Fixed half of a spring phone clamp. Datum: its underside and the upright mounting stud's axis.

- Phones: 55 to 90 mm wide, up to 10 mm thick, 250 g.
- Stud: 1/4-20, entering 9 mm from below, with a 27 mm disc, which runs on the stud's thread, tightened against the underside. The same stud must also fit from behind, to hold the phone upright.
- Moving jaw: its cap rests on this part when empty, with 49.5 mm between the pads; the upper pad's face is 8 mm below the cap's underside. Two bosses, 8 mm across and 2.2 mm high, stand under the cap.
- Jaw's rods: 5 mm, 15 mm apart, 14 mm behind the stud. Their 11 mm heads have upper faces 71.1 mm below the cap, and must stop the jaw at 100 mm opening.
- Springs round the rods: 9.2 mm outside, pushing up on this part with 26 N at most.
- Lower pad: 28 × 11 × 1.5 mm.
- 100,000 a year.

It is one ABS moulding, 32 mm wide: a low jaw in front and a hollow column behind. The jaw's top is at 14 mm and the column's at 73 mm, which sets the 49.5 mm empty gap. The mouth is 12 mm deep, with a 3 mm lip that keeps the phone from sliding forward.

The column is open below, so rods and springs go in from there. A slot 12.3 mm wide lets the rod heads rise to 52.4 mm, where its ceiling stops them at 100 mm opening. Above that, narrower bores guide the springs up to a 2 mm wall with 5.3 mm holes for the rods. A pocket in the top clears the jaw's bosses.

Steel 1/4-20 nuts are moulded in, because a camera thread in ABS would strip with repeated use. One sits 3 mm above the underside; the other is in a 17 mm boss on the back, 45 mm up. The hole there is 7.1 mm deep, so the stud goes in 1.9 mm less than from below, and the disc is run up its thread to meet the boss. Cores under the lower jaw keep its walls thin.

CAD program (FreeCAD, mm):

```python
"""Clamp body."""

import FreeCAD as App
import Part
from FreeCAD import Vector
from math import cos, radians, sin, tan

DRAFT = 0.5
UNC_NUT = (6.35, 11.1, 5.6)
UNC = 6.35
PHONE = (157, 78, 10)
CLAMP_W, JAW_H, CAP_H, PAD_T, PAD_SIZE, GRIP = 32, 14, 7.5, 1.5, (28, 11), (49.5, 100)
CLAMP_FRONT, CLAMP_MOUTH, CLAMP_BACK, CLAMP_FLOOR, CLAMP_SEAM = -9, 6, 22.5, 3, 7
PORTRAIT_Z, PORTRAIT_D, PORTRAIT_SKIN = 45, 17, 1.5  # boss with a second camera thread in the back
ROD_D, ROD_HEAD, ROD_HEAD_T, ROD_X, ROD_Y, GUIDE_T = 5, 11, 1.5, 7.5, 14, 2
ROD_BOSS_D = 8
ROD_BOSS_H = 2.2
ROD_PLAY = 0.2
SPRING_D = 9.2
COLUMN_H = 2 * (JAW_H + PAD_T) + GRIP[0] - CAP_H
OPENED = PHONE[1] - GRIP[0]
ROD_Z = OPENED + ROD_HEAD_T + 2 * ROD_PLAY
SPRING_TOP = COLUMN_H - ROD_BOSS_H - ROD_PLAY - GUIDE_T


def drafted(centres, r, high, taper, origin):
    """A drafted solid with arcs of radius r around two or four centres, counterclockwise from the right."""
    turn = 360 / len(centres)
    sections = []
    for z, radius in ((0, r), (high, r - abs(high) * tan(radians(taper)))):
        arcs = []
        for i, (x, y) in enumerate(centres):
            start = i * turn - 90
            arcs.append(Part.makeCircle(radius, origin + Vector(x, y, z), Vector(0, 0, 1), start, start + turn))
        edges = []
        for arc, following in zip(arcs, arcs[1:] + arcs[:1]):
            edges += [arc, Part.makeLine(arc.Vertexes[-1].Point, following.Vertexes[0].Point)]
        sections.append(Part.Wire(edges))
    return Part.makeLoft(sections, True, True)


def rounded_block(width, depth, r, high, taper, origin):
    """A drafted block with rounded corners, extruded from the origin."""
    x, y = width / 2 - r, depth / 2 - r
    return drafted([(x, -y), (x, y), (-x, y), (-x, -y)], r, high, taper, origin)


def cored(d, z_narrow, z_wide):
    """A drafted hole on the z axis, of diameter d at its narrow end."""
    high = abs(z_wide - z_narrow)
    wide = d / 2 + high * tan(radians(DRAFT))
    return Part.makeCone(d / 2, wide, high, Vector(0, 0, z_narrow), Vector(0, 0, z_wide - z_narrow))


# origin, axis
CLAMP_NUTS = [
    (Vector(0, 0, CLAMP_FLOOR), Vector(0, 0, 1)),
    (Vector(0, CLAMP_BACK, PORTRAIT_Z), Vector(0, 1, 0)),
]

mid, deep = (CLAMP_FRONT + CLAMP_BACK) / 2, CLAMP_BACK - CLAMP_FRONT
stop = ROD_Z + GRIP[1] - PHONE[1]

seam = Vector(0, mid, CLAMP_SEAM)
body = rounded_block(CLAMP_W, deep, 3, -CLAMP_SEAM, 3, seam)
bottom = min(body.Faces, key=lambda face: face.CenterOfMass.z)
body = body.makeFillet(2, bottom.Edges)
body = body.fuse(rounded_block(CLAMP_W, deep, 3, COLUMN_H - CLAMP_SEAM, DRAFT, seam))

# the mouth, with a lip in front
profile = [
    Vector(-CLAMP_W, y, z)
    for y, z in [
        (-CLAMP_MOUTH, JAW_H), (CLAMP_MOUTH, JAW_H), (CLAMP_MOUTH + 0.6, COLUMN_H), (CLAMP_FRONT, COLUMN_H),
        (CLAMP_FRONT, JAW_H + 3), (-CLAMP_MOUTH - 0.5, JAW_H + 3),
    ]
]
mouth = Part.Face(Part.makePolygon(profile + profile[:1])).extrude(Vector(2 * CLAMP_W, 0, 0))
body = body.cut(mouth)

# room for the springs
rods = [(ROD_X, 0), (-ROD_X, 0)]
springs = drafted(rods, (ROD_HEAD + 1.3) / 2, stop, DRAFT, Vector(0, ROD_Y, 0))
body = body.cut(springs)
body = body.cut(rounded_block(8, ROD_HEAD - 0.5, 1, SPRING_TOP - stop, DRAFT, Vector(0, ROD_Y, stop)))
for x in (ROD_X, -ROD_X):
    spring = Part.makeCone(SPRING_D / 2 + 0.85, SPRING_D / 2 + 0.2, SPRING_TOP, Vector(x, ROD_Y, 0))
    body = body.cut(spring)

# room for the jaw's bosses
bosses = drafted(rods, (ROD_BOSS_D + 1) / 2, -ROD_BOSS_H - ROD_PLAY, 1, Vector(0, ROD_Y, COLUMN_H))
body = body.cut(bosses)
guide_r = ROD_D / 2 + 0.17
for x in (ROD_X, -ROD_X):
    guide = Part.makeCone(
        guide_r, guide_r - GUIDE_T * tan(radians(DRAFT)), GUIDE_T,
        Vector(x, ROD_Y, SPRING_TOP + GUIDE_T), Vector(0, 0, -1),
    )
    body = body.cut(guide)

# cores from below
for x in (-21.5 / 2, 21.5 / 2):
    body = body.cut(rounded_block(5, PAD_SIZE[1] - 0.5, 1, JAW_H - 2.5, DRAFT, Vector(x, -1, 0)))

portrait = Part.makeCone(
    PORTRAIT_D / 2 + 0.3, PORTRAIT_D / 2, 1 + UNC_NUT[2] + PORTRAIT_SKIN,
    Vector(0, CLAMP_BACK - 1, PORTRAIT_Z), Vector(0, 1, 0),
)
body = body.fuse(portrait)
nut_r = UNC_NUT[1] / 2 / cos(radians(30))
corner = Vector(1, 0, 0)
for origin, axis in CLAMP_NUTS:
    side = axis.cross(corner)
    points = [
        origin + corner * (nut_r * cos(radians(a))) + side * (nut_r * sin(radians(a)))
        for a in range(0, 360, 60)
    ]
    nut = Part.Face(Part.makePolygon(points + points[:1])).extrude(axis * UNC_NUT[2])
    screw = Part.makeCylinder(UNC / 2 + 0.15, UNC_NUT[2] + PORTRAIT_SKIN, origin, axis)
    body = body.cut(nut).cut(screw)
body = body.cut(cored(UNC + 0.3, CLAMP_FLOOR, 0))
body = body.cut(cored(UNC + 1.2, CLAMP_FLOOR + UNC_NUT[2], JAW_H))

result = body.removeSplitter()
Part.show(result)
```
